The control handle of a hoist stands upright beside the end of its lifting beam, and this piece joins the two. The beam's end is a 60 mm square face with two M8 threads, 15 mm above and below its centre. The handle's axis is 72 mm out from that face. Its top seat, 159 mm above the beam's centre, has two M5 threads 12 mm to either side; its foot, 170 mm below the centre, takes a shoulder screw of 10 mm diameter. The handle's head reaches 62 mm toward the beam. Operators of different heights need it 120 mm higher or lower. They push with 150 N, 80 mm below the beam's centre at the middle setting, and lean on it with 100 N. 300 a year.

The handle should be held at both ends, or every push would lever on its top. A C-shaped bracket does this from one strip of sheet, laser cut and bent twice.

I use 5 mm S235, 70 mm wide. Set lowest, the push and the lean together give about 35 N m at the lower beam screw, or 138 MPa across the 61 mm of steel beside its hole. S235 yields at 235 MPa, 1.7 times as much, which leaves enough in hand for a load that comes with every push. The back leaves 5 mm to the handle's head, so the beam screws need button heads, 4.4 mm high; a cap screw's head, at 8 mm, would foul it.

The top arm has two 5.5 mm holes for the seat's screws. The lower arm has a single 10.4 mm hole and stands 2 mm clear of the foot, so the shoulder screw guides the handle sideways without pulling on it lengthwise if the arms are slightly off in height. If the top bend is off in angle, the bracket has to spring: half a degree moves the foot 2.9 mm, against 0.2 mm of play in the hole, and takes about 20 N to bring back.

For height, the back has a row of ten 9 mm holes at 30 mm spacing down its middle. Any neighbouring pair fits the beam, which gives four steps up and four down. Each row has only this one hole. The beam has no threads for further holes to either side, and two more of 9 mm would take 18 mm out of the row that is loaded most: its last 43 mm of steel would carry 195 MPa, with only 1.2 times in hand.

The part in FreeCAD (millimetres):

```python
"""Handle bracket. Its back lies on z = 0, the beam's end face; z points to the handle and y up. At the middle setting y = 0 is 143 mm above the beam's centre."""

import FreeCAD as App
import Part
from FreeCAD import Vector
from math import radians, sin

CLEAR = {3: 3.4, 4: 4.5, 5: 5.5, 6: 6.6, 8: 9, 10: 11, 12: 13.5}
BEAM = 60
BEAM_LONG = 660
BEAM_TOP = -1022
BEAM_CAP_T = 8
CAP_SCREWS = [(0, -15), (0, 15)]
HANDLE_X, HANDLE_Z, HANDLE_LONG = -410, -909, 313
BRACKET_T, BRACKET_W, BRACKET_ROWS = 5, 70, range(-5, 5)
CROWN_H = 16
CROWN_SCREWS = [(0, -12), (0, 12)]
FOOT_GAP = 2
PILOT_D = 10

CENTRE = [(0, 0)]
BRACKET_X = -BEAM_LONG / 2 - BEAM_CAP_T
ARM_REACH = BRACKET_X - 2 * BRACKET_T - HANDLE_X
BRACKET_Z = (BRACKET_T - HANDLE_LONG - FOOT_GAP, CROWN_H - BRACKET_T)

thickness = BRACKET_T
bend = 2 * thickness  # outer bend radius; the inner one is one thickness
arm_end = bend + ARM_REACH + 23
low, high = BRACKET_Z


def point(y, z):
    return Vector(-BRACKET_W / 2, y, z)


def line(start, end):
    return Part.LineSegment(point(*start), point(*end)).toShape()


def bend_arc(y, way, r):
    """A quarter bend from the base at y to the arm above (way 1) or below (way -1) it."""
    s = r * sin(radians(45))
    return Part.Arc(point(y, bend - r), point(y + way * s, bend - s), point(y + way * r, bend)).toShape()


# Side profile of the folded sheet
profile = Part.Wire([
    line((low, 0), (high, 0)),
    bend_arc(high, 1, bend),
    line((high + bend, bend), (high + bend, arm_end)),
    line((high + bend, arm_end), (high + thickness, arm_end)),
    line((high + thickness, arm_end), (high + thickness, bend)),
    bend_arc(high, 1, thickness),
    line((high, thickness), (low, thickness)),
    bend_arc(low, -1, thickness),
    line((low - thickness, bend), (low - thickness, arm_end)),
    line((low - thickness, arm_end), (low - bend, arm_end)),
    line((low - bend, arm_end), (low - bend, bend)),
    bend_arc(low, -1, bend),
])
sheet = Part.Face(profile).extrude(Vector(BRACKET_W, 0, 0))

# Round the free corners of both arms
corners = [e for e in sheet.Edges
           if abs(e.CenterOfMass.z - arm_end) < 1e-4 and abs(e.Length - thickness) < 1e-4]
sheet = sheet.makeFillet(5, corners)

holes = [
    Part.makeCylinder(CLEAR[8] / 2, thickness,
                      Vector(0, BEAM_TOP - BEAM / 2 - HANDLE_Z + CAP_SCREWS[1][1] * (2 * k + 1), 0))
    for k in BRACKET_ROWS
]
for screws, d, y0 in [
    (CROWN_SCREWS, CLEAR[5], high + thickness),
    (CENTRE, PILOT_D + 0.4, low - bend),
]:
    for x, y in screws:
        holes.append(Part.makeCylinder(d / 2, thickness, Vector(y, y0, bend + ARM_REACH - x), Vector(0, 1, 0)))

result = sheet.cut(holes)
Part.show(result)
```
